A tiny pulley takes a rubber band off the motor of a solar car. All distances are from the motor's front face, along the shaft.

- Shaft: 2.0 mm across, ending at 6 mm.
- The motor sits in a holder whose outer face is at 2.0 mm, with an 8 mm hole round the shaft.
- The band's middle must run at 7.2 mm, beyond the shaft's end. A pupil must get this right by pushing alone.
- Band: 1.5 mm square, soft rubber, stretched to 0.4 N a strand, with 158 degrees of wrap. Pitch diameter 5.5 mm.
- It must pass the motor's stall torque of 1.56 mN m without slipping, on the shaft or under the band.
- Speed: up to about 6,000 rpm.
- 20,000 a year, one in each car.

The band runs past the end of the shaft, and that helps. A groove for a 5.5 mm pitch needs a floor only 2.6 mm across, and a 2.2 mm bore through it would leave 0.2 mm of wall. Here the bore is blind and stops 1.2 mm short of the groove's middle, so the neck is solid. The shaft meets that floor with the band in line.

The V is 40 degrees. With the wrap given and a friction of 0.4 it passes about 2.0 mN m; a flat pulley would pass 1.1 and slip.

The hub is 4.6 mm across and ends 0.5 mm short of the holder. It has 3.5 mm of bore, with three ribs that flatten on the shaft and hold about 23 mN m. The piece is PP, moulded with two slides for the groove.

The model, in build123d:

```python
"""Motor pulley. About z, with its groove at z = 0 and its hub toward +z, which points to the motor; the motor's front face is at z = 7.2. The shaft meets the floor of the bore with the groove in line with the band."""

import math
from build123d import *

DRAFT = 0.5  # degrees; the hub has twice this
LEAD_IN = 0.3
PRESS_D, RELIEF_D, GRIP_W, GRIP_RIBS = 1.9, 2.2, 0.3, 3
SMALL_GRIP_LEN = 3.5  # 23 N
RAIL_GAP = 40  # between the car's two side rails; y = 0 is midway
GROOVE_ANGLE, GROOVE_FLOOR, GROOVE_CLEAR, GROOVE_R = 40, 0.8, 0.7, 0.2  # the band rides clear of the floor
PULLEY_W, PULLEY_HUB_D = 4, 4.6
SMALL_D, SMALL_SEAT_D = 7.5, 4
BELT_Y = 1.5
CUP_DEPTH = 14.3
SHAFT_OUT = 6
MOTOR_Y = CUP_DEPTH - RAIL_GAP / 2
SMALL_BORE_FLOOR = BELT_Y - MOTOR_Y - SHAFT_OUT  # from the groove to the shaft's end
ON_BASE = (Align.CENTER, Align.CENTER, Align.MIN)
FROM_AXIS = (Align.MIN, Align.CENTER)


def lean(height, degrees):
    """How far a drafted wall leans over its height."""
    return height * math.tan(math.radians(degrees))


def ribbed_bore(depth, grip_len, ribs=GRIP_RIBS):
    """The room for a 2 mm shaft, from its mouth at z = 0. The ribs begin at the mouth, with a lead-in."""
    with BuildPart() as bore:
        Cylinder(RELIEF_D / 2, depth, align=ON_BASE)
        with BuildSketch():
            with PolarLocations(0, ribs):
                Rectangle(RELIEF_D, GRIP_W, align=FROM_AXIS)
            Circle(PRESS_D / 2, mode=Mode.SUBTRACT)
        extrude(amount=grip_len, mode=Mode.SUBTRACT)
        Cone(PRESS_D / 2 + LEAD_IN, PRESS_D / 2, LEAD_IN, align=ON_BASE)
    return bore.part


def groove_floor_d(seat_d):
    return seat_d - 2 * GROOVE_CLEAR


def groove(outer_d, seat_d):
    """Section of a V groove about z = 0. Its flanks pinch the band's inner edges by 0.1 each."""
    floor_r = groove_floor_d(seat_d) / 2
    mouth = GROOVE_FLOOR / 2 + lean(outer_d / 2 - floor_r, GROOVE_ANGLE / 2)
    with BuildSketch(Plane.XZ) as section:
        Polygon((floor_r, -GROOVE_FLOOR / 2), (outer_d / 2, -mouth), (outer_d / 2, mouth), (floor_r, GROOVE_FLOOR / 2), align=None)
        fillet(section.vertices().group_by(Axis.X)[0], GROOVE_R)
    return section.sketch


hub_end = SMALL_BORE_FLOOR + SMALL_GRIP_LEN
with BuildPart() as pulley:
    Cylinder(SMALL_D / 2, PULLEY_W)
    with BuildSketch():
        Circle(PULLEY_HUB_D / 2)
    extrude(amount=hub_end, taper=2 * DRAFT)
    fillet(pulley.faces().filter_by(Plane.XY).sort_by(Axis.Z)[1].inner_wires()[0].edges(), LEAD_IN)
    revolve(groove(SMALL_D, SMALL_SEAT_D), Axis.Z, mode=Mode.SUBTRACT)
    with Locations(Plane.YX.offset(-hub_end)):
        add(ribbed_bore(SMALL_GRIP_LEN, SMALL_GRIP_LEN), mode=Mode.SUBTRACT)

result = pulley.part
```
